- Closes the top of an aluminium column in a vacuum pump, where the bearing sleeve floats on rubber rings, and limits how far the sleeve can rise.
- Datum: the column's top face, heights upward. The column is 72 mm across, its bore 46 mm, flared over the top 2 mm. Four M4 threads, 9 mm deep, on 58 mm.
- The sleeve's top face is at −4 mm and may rise 0.15 mm. Round its 40 mm nose lies a 2.5 mm rubber cushion ring, seated at −5.85 mm, to be squeezed to 2 mm.
- A 22 mm shaft passes through at 30,000 rpm and can move 0.2 mm sideways. It widens from 7 mm upward, and its 68 mm head is already in place.
- A rotor bell of 76 mm bore turns round the column.
- Nitrogen flows out along the shaft to keep dust from the bearings. It comes through a 3 mm hole in the column's wall, which also opens in the top face, 27 mm from the axis, and must be shut there.
- Inlet down, 72 N of rotating parts plus the sleeve hang on it.
- 400 a year.

One lower face does two jobs here: it squeezes the cushion ring and acts as the sleeve's metal stop. Its height therefore matters most. I turn the part from 6061-T6, which expands with the aluminium column.

- **Plug:** it reaches 3.85 mm into the bore. That leaves 0.15 mm above the sleeve and 2 mm for the cushion ring. At 45.92 mm diameter it has 0.04 mm play all round, so it centres itself below the flare.
- **Bore:** 23 mm. It passes over the 22 mm shaft from the bearing end, so the ring needs no split. The 0.5 mm gap exceeds the shaft's 0.2 mm movement, yet stays narrow over 8.85 mm, so the nitrogen sweeps it outward.
- **Flange:** 72 mm across like the column, which leaves 2 mm to the rotor bell. At 5 mm thick it ends 2 mm below the point where the shaft widens. Its flat underside shuts the nitrogen hole in the column's top face.
- **Holes:** four of 4.5 mm on 58 mm, for the M4 screws.

CAD program (build123d, mm):

```python
"""Retainer."""

import math
from collections import namedtuple
from build123d import *

Holes = namedtuple("Holes", "face spots d depth pitch head edge", defaults=(0, None, 0))  # tapped if it has a pitch; head: a counterbore; edge: a chamfer at the mouth
DOWN = (Align.CENTER, Align.CENTER, Align.MAX)


def polar(r, *angles):
    return [(r * math.cos(math.radians(a)), r * math.sin(math.radians(a))) for a in angles]


def circle(r, count, start=0):
    return polar(r, *(start + 360 * k / count for k in range(count)))


def top(z):
    return Plane.XY.offset(z)


BODY_R, EDGE = 154, 0.5
PLAY = 0.04  # on the radius of a spigot
ABUT_R = 11
SLEEVE_Z = 50
SLEEVE_L = 105
SLEEVE_BORE_R = 23
FLOAT = 0.15  # the sleeve's way on its O-rings, sideways and endwise: it stops on metal before a blade or the shaft can rub
COLUMN_R, COLUMN_TOP, RETAINER_T = 36, 159, 5
RETAINER_HOLES = Holes(top(RETAINER_T), circle(29, 4, 22.5), 4.5, RETAINER_T)
RETAINER_END = SLEEVE_Z + SLEEVE_L + FLOAT - COLUMN_TOP
RETAINER_OUT = [(SLEEVE_BORE_R - PLAY, RETAINER_END), (SLEEVE_BORE_R - PLAY, 0), (COLUMN_R, 0), (COLUMN_R, RETAINER_T - EDGE), (COLUMN_R - EDGE, RETAINER_T)]
RETAINER_IN = [(ABUT_R + 0.5, RETAINER_END), (ABUT_R + 0.5, RETAINER_T)]


def turn(outside, inside=None, grooves=(), inner_grooves=()):
    """Revolves the section between two rising profiles of (r, z), less its grooves."""
    with BuildSketch(Plane.XZ, mode=Mode.PRIVATE) as section:
        Polygon(*outside, *(inside or [(0, outside[0][1]), (0, outside[-1][1])])[::-1], align=None)
        for cuts, way in ((grooves, Align.MIN), (inner_grooves, Align.MAX)):
            for r, z0, z1 in cuts:
                with Locations((r, z0)):
                    Rectangle(BODY_R, z1 - z0, align=(way, Align.MIN), mode=Mode.SUBTRACT)
    revolve(section.sketch, Axis.Z)


def places(holes, lift=0):
    """Where the head of a screw sits at each hole."""
    return [holes.face.location * Pos(x, y, lift - (holes.head[1] if holes.head else 0)) for x, y in holes.spots]


def drill(*sets):
    for holes in sets:
        with Locations(*places(holes._replace(head=None))):
            Cylinder(holes.d / 2, holes.depth, align=DOWN, mode=Mode.SUBTRACT)
            if holes.pitch:
                Cylinder(core(holes) / 2, holes.depth + 3 * holes.pitch, align=DOWN, mode=Mode.SUBTRACT)
            if holes.head:
                Cylinder(holes.head[0] / 2, holes.head[1], align=DOWN, mode=Mode.SUBTRACT)
            if holes.edge:
                Cone(mouth(holes) / 2, mouth(holes) / 2 + holes.edge, holes.edge, align=DOWN, mode=Mode.SUBTRACT)


def mouth(holes):
    return holes.head[0] if holes.head else holes.d


def core(holes):
    """The stock drill for a tap."""
    step = 0.05 if holes.d - holes.pitch < 13 else 0.25
    return round((holes.d - holes.pitch) / step) * step


def make_turned(*section, holes=()):
    with BuildPart() as piece:
        turn(*section)
        drill(*holes)
    return piece.part


result = make_turned(RETAINER_OUT, RETAINER_IN, holes=[RETAINER_HOLES])
```
